This hub joins a robot's turret to its swivel reducer and carries the swivel motor. Heights are from the reducer's output face. Below: output 135 mm across, nine M10 screws on 88 mm with 20 mm washers. Turret: underside seat at 9 mm, bore 236 mm, eight M8 on 212 mm; the opening above is 172 mm. Motor: face at 67 mm, pilot 110 mm, four M8 on 145 mm. Its gear hub, 40 mm across, passes down through a 40 × 55 × 8 lip seal. A key must reach the gear's set screw from the side at 47 mm. Grease and air from over the reducer must leave at the back, at 57 mm, by an M10 port. Torque 1,029 N m peak, 2.2 kN m in a crash. Yearly need 120.

Every joint here is round and on one axis, so the hub is turned from 6061 bar and then drilled, and its one groove is milled. A casting would need a pattern and the same turning.

A 235.8 mm flange, 12 mm thick, bolts up under the turret. The 164 mm body passes the opening with 4 mm all round. Its 110 mm bore locates the motor and also clears the output screws' washers, which reach 108 mm. The floor under them is 18 mm thick. At peak torque each M10 must clamp 1,029 / (0.044 × 0.15 × 9) = 17 kN, and about 37 kN in a crash.

The seal sits in that floor. A groove in the underside leads grease out to a 6 mm riser in the wall, which ends at the rear port. A plugged M10 hole in the side lets the key in.

The model, in CadQuery:

```python
"""Swivel hub. Joins the turret to the J1 reducer, and carries the J1 motor and its shaft seal.

J1 is the swivel axis. z counts from the robot's foot, so the reducer's output face lies at z = 138; x points to the front.
"""

import cadquery as cq

LEAD_IN = 0.5
PITCH = {3: 0.5, 4: 0.7, 5: 0.8, 6: 1, 8: 1.25, 10: 1.5, 12: 1.75, 16: 2, 20: 2.5}
CLEARANCE = {3: 3.4, 4: 4.5, 5: 5.5, 6: 6.6, 8: 9, 10: 11, 12: 13.5, 16: 18}
WIDE_SLIP = 0.2
PORT, PORT_THREAD = 10, 13

MOTOR_130 = dict(square=130, flange=12, stack=100, length=145, cap=100, pilot=110, spigot=5, pcd=145, screw=8, screws=4, shaft=22, reach=50, plug=26, rise=22, lead=1, seal=(25, 37, 5))
RV_40 = dict(outer=190, spigot=160, width=76, front=24, seat=48, pcd=175, screw=8, screws=16, output=135, out_pcd=88, out_screw=10, out_screws=9, bore=26, ring=8)
SEAL_130 = (40, 55, 8)
J1_SET_SCREW = 20                                                                   # the set screw of the J1 input gear, so far below the motor's face
J1_SEAT = 90
RIM_Z = (135, 150)
J1_OUTPUT = J1_SEAT + RV_40["seat"]
HUB_FLANGE, HUB_FLANGE_TOP, HUB_D, HUB_FLOOR, J1_MOTOR_Z = 236, 147, 164, 156, 205  # swivel hub
HUB_SCREWS = (212 / 2, 22.5, 360, 8)                                                # radius, first angle, sweep, count
J1_OUTLET_Z, J1_RISER, J1_RISER_AT, J1_GROOVE = 195, 6, (-61, 0), (8, 4)            # way of the grease from over the reducer to its outlet


def tapped(plane, size, depth):
    """A blind thread at each point of the workplane, drilled three pitches deeper."""
    thread = plane.circle(size / 2).extrude(-depth)
    core = plane.circle(round(size - PITCH[size] + 0.001, 1) / 2).extrude(-(depth + 3 * PITCH[size]))
    return thread.union(core)


c = LEAD_IN
flange_r = (HUB_FLANGE - WIDE_SLIP) / 2
hub_r = HUB_D / 2
output_r = RV_40["output"] / 2
pilot_r = MOTOR_130["pilot"] / 2
seal_r = SEAL_130[1] / 2
shaft_r = (SEAL_130[0] + 4) / 2
seal_floor = HUB_FLOOR - SEAL_130[2]

part = (
    cq.Workplane("XZ")
    .polyline([
        (output_r + c, RIM_Z[0]), (flange_r, RIM_Z[0]), (flange_r, HUB_FLANGE_TOP - c), (flange_r - c, HUB_FLANGE_TOP),
        (hub_r, HUB_FLANGE_TOP), (hub_r, J1_MOTOR_Z - 1), (hub_r - 1, J1_MOTOR_Z),
        (pilot_r + c, J1_MOTOR_Z), (pilot_r, J1_MOTOR_Z - c), (pilot_r, HUB_FLOOR),
        (seal_r + c, HUB_FLOOR), (seal_r, HUB_FLOOR - c), (seal_r, seal_floor),
        (shaft_r + c, seal_floor), (shaft_r, seal_floor - c), (shaft_r, J1_OUTPUT),
        (output_r, J1_OUTPUT), (output_r, RIM_Z[0] + c),
    ])
    .close()
    .revolve(360, (0, 0, 0), (0, 1, 0))
)

output_holes = (
    cq.Workplane("XY", origin=(0, 0, HUB_FLOOR))
    .polarArray(RV_40["out_pcd"] / 2, 0, 360, RV_40["out_screws"])
    .circle(CLEARANCE[RV_40["out_screw"]] / 2)
    .extrude(J1_OUTPUT - HUB_FLOOR)
)
flange_holes = (
    cq.Workplane("XY", origin=(0, 0, RIM_Z[0]))
    .polarArray(*HUB_SCREWS)
    .circle(CLEARANCE[8] / 2)
    .extrude(HUB_FLANGE_TOP - RIM_Z[0])
)
motor_points = cq.Workplane("XY", origin=(0, 0, J1_MOTOR_Z)).polarArray(MOTOR_130["pcd"] / 2, 45, 360, 4)
part = part.cut(output_holes).cut(flange_holes).cut(tapped(motor_points, MOTOR_130["screw"], 18))

# The way of the key to the set screw of the J1 input gear, which stays on its bearing when the motor is lifted out.
hub_access = (
    cq.Workplane("XZ", origin=(0, -hub_r, J1_MOTOR_Z - J1_SET_SCREW))
    .circle(PORT / 2)
    .extrude(-((HUB_D - MOTOR_130["pilot"]) / 2 + 1))
)
part = part.cut(hub_access)

groove = (
    cq.Workplane("XY", origin=(J1_RISER_AT[0] / 2, 0, J1_OUTPUT))
    .slot2D(-J1_RISER_AT[0] + J1_GROOVE[0], J1_GROOVE[0])
    .extrude(J1_GROOVE[1])
)
riser = (
    cq.Workplane("XY", origin=(*J1_RISER_AT, J1_OUTPUT))
    .circle(J1_RISER / 2)
    .extrude(J1_OUTLET_Z + PORT / 2 - J1_OUTPUT)
)
part = part.cut(groove).cut(riser)

# Air and old grease leave over the reducer, toward the turret's open back.
j1_outlet = cq.Workplane("YZ", origin=(-hub_r, 0, J1_OUTLET_Z))
part = part.cut(j1_outlet.circle(PORT / 2).extrude(PORT_THREAD))
part = part.cut(j1_outlet.circle((PORT - PITCH[PORT]) / 2).extrude(hub_r + J1_RISER_AT[0] - 1))

result = part
```
